- Link between the shoulder and elbow of a benchtop robot arm. Datum: the vertical shoulder axis. The elbow axis is parallel, 164 mm along the link.
- At the shoulder end sits a yoke. Its 60 mm collar ends at 43 mm; a 56.8 mm spigot runs on for 12 mm.
- At the elbow end a bulkhead, 56.8 mm across, lies between 95.25 and 119.25 mm. It carries a servo of 33.5 x 44 mm section, centred in the link and reaching past the elbow axis.
- The forearm's caps turn about the elbow axis on an 18 mm radius, level with the link's top and bottom. The elbow's cover clasps the link's sides with a 60.7 mm bore.
- Cables run inside.
- Worst load: 25 N upward at the pipette, 468 mm from the shoulder, or 304 mm to the side with the elbow bent.
- 150 a year, wiped with 70% ethanol.

The servo's tail sets the bore. Its section measures 55.3 mm across the corners, so a 57 mm bore clears it by 0.85 mm at each corner and leaves 0.1 mm for glue round the spigot and bulkhead. With a 1.5 mm wall the outside is 60 mm, flush with the yoke's collar.

At the collar, pressing on a tip gives 25 x (468 - 43) = 10.6 N m. The bending stress is 10,600 / 3,930 = 2.7 MPa, low for wound glass fibre. Stock tube needs only sawing and black paint, with no tooling.

The tube is 102 mm long, from the collar to 19 mm short of the elbow axis. There it clears the round ends of the forearm's caps by 1 mm.

It has no holes or threads, because a 1.5 mm wound wall holds a thread poorly. Both ends are bonded. With the elbow bent, 25 x 304 = 7.6 N m twists the spigot's glue, which sees 7,600 / (28.4 x 2,140) = 0.13 MPa.

CAD program (FreeCAD, mm):

```python
"""Upper arm tube."""

import FreeCAD as App
import Part
from FreeCAD import Vector

X = Vector(1, 0, 0)
UPPER_L = 164
TUBE_D, TUBE_WALL, TUBE_SHORT = 60, 1.5, 19
COLLAR = 43

end = UPPER_L - TUBE_SHORT

start = Vector(COLLAR, 0, 0)
tube = Part.makeCylinder(TUBE_D / 2, end - COLLAR, start, X)
bore = Part.makeCylinder(TUBE_D / 2 - TUBE_WALL, end - COLLAR, start, X)

result = tube.cut(bore)
Part.show(result)
```
